Two syringe holders slide sideways on this bar at the head of a glue robot and are then locked. Datum: x from the middle, z up from the bar's lower edge.
- Plate behind: M4 threads at x ±23.5, z 17 and 26.5.
- Miniature rail in front: 9 wide, 179 long, middle z 6.5, eight M3 screws at 20 pitch from x -70 to 70. Its carriages are 20 wide, run 2 clear of the bar and cover the plate's screws at times.
- Each holder locks with an M4 screw through the bar at z 21, anywhere from x 38.5 to 75 on its side.
- A spindle bearer at each end, x ±90, with M3 screws at z 6 and 28.
- Each holder may carry 1.5 kg, 61 ahead of the bar.
- One per machine, 600 a year.

The lock must clamp at any spacing, so each side has a slot 5 wide. Its ends stop the M4 screw at exactly 38.5 and 75.

The bar is 180 x 34 x 10, milled from 6061. Ten millimetres gives full M3 threads for the rail and lets the plate's M4 heads sink in completely. They have to, because holders and carriages slide over them.

The load hangs 66 ahead of the bar's middle and twists it: 15 N x 66 mm = 990 N mm on each side. Between the plate's screws and the outermost holder, with the slot taken off, that lowers the needle by about 0.02 mm. The sag is steady and disappears when the needles are levelled.

The bearers' threads sit at half the thickness in each end face and are tapped in a jig. Everything else is cut in two set-ups, from the front and the back.

The part in build123d (millimetres):

```python
"""Crossbar. Heights are the machine's: the bar's lower edge lies at z = 302. The front face is y = 0."""

from build123d import *

PITCH = {3: 0.5, 4: 0.7, 5: 0.8, 6: 1, 8: 1.25}
TAP_DRILL = {3: 2.5, 4: 3.3, 5: 4.2, 6: 5, 8: 6.8}
CLEARANCE = {3: 3.4, 4: 4.5, 5: 5.5, 6: 6.6, 8: 9}
COUNTERBORE = {3: (6.5, 3.5), 4: (8, 4.5), 5: (9, 5.5), 6: (11, 7)}  # diameter, depth
BAR_L, BAR_T, BAR_Z = 180, 10, (302, 336)
BAR_SCREWS = [(x, z) for x in (-23.5, 23.5) for z in (319, 328.5)]
BAR_SLOT, BAR_SLOT_W, BAR_SLOT_Z = (39, 74.5), 5, 323
MINI_L = 179
MINI_Z = 308.5
MINI_PITCH = 20
BEARER_SCREWS = (308, 330)
FRONT = (0, -1, 0)
SIDES = -1, 1
HANGS = (Align.CENTER, Align.CENTER, Align.MAX)


def facing(way, points):
    """Places on a face that looks this way."""
    return [Location(Plane(point, z_dir=way)) for point in points]


def row(length, pitch):
    count = int((length - 12) // pitch) + 1
    return [(k - (count - 1) / 2) * pitch for k in range(count)]


def patch(x0, x1, y0, y1, radius=0, mode=Mode.ADD):
    """A rectangle of the open sketch, by its edges."""
    with Locations(((x0 + x1) / 2, (y0 + y1) / 2)):
        if radius:
            RectangleRounded(abs(x1 - x0), abs(y1 - y0), radius, mode=mode)
        else:
            Rectangle(abs(x1 - x0), abs(y1 - y0), mode=mode)


def both_sides(*points):
    return *points, *((-x, y) for x, y in points[::-1])


def plain_holes(d, places, depth):
    with Locations(*places):
        Cylinder(d / 2, depth, align=HANGS, mode=Mode.SUBTRACT)


def clear_holes(size, places, depth):
    plain_holes(CLEARANCE[size], places, depth)


def counterbored_holes(size, places, depth):
    clear_holes(size, places, depth)
    plain_holes(COUNTERBORE[size][0], places, COUNTERBORE[size][1])


def tapped_holes(size, places, depth):
    plain_holes(size, places, depth)


def blind_tapped_holes(size, places, depth):
    plain_holes(size, places, depth)
    plain_holes(TAP_DRILL[size], places, depth + 2 * PITCH[size])


def on_end(side, points, x):
    return facing((side, 0, 0), [(x, y, z) for y, z in points])


def in_front(points, y):
    return facing(FRONT, [(x, y, z) for x, z in points])


with BuildPart() as bar:
    with BuildSketch(Plane.XZ):
        patch(-BAR_L / 2, BAR_L / 2, *BAR_Z)
        with Locations(*both_sides((sum(BAR_SLOT) / 2, BAR_SLOT_Z))):
            SlotCenterToCenter(BAR_SLOT[1] - BAR_SLOT[0], BAR_SLOT_W, mode=Mode.SUBTRACT)
    extrude(amount=-BAR_T)
    counterbored_holes(4, in_front(BAR_SCREWS, 0), BAR_T)
    tapped_holes(3, in_front([(x, MINI_Z) for x in row(MINI_L - MINI_PITCH, MINI_PITCH)], 0), BAR_T)
    for side in SIDES:
        blind_tapped_holes(3, on_end(side, [(BAR_T / 2, z) for z in BEARER_SCREWS], side * BAR_L / 2), 6.5)

result = bar.part
```
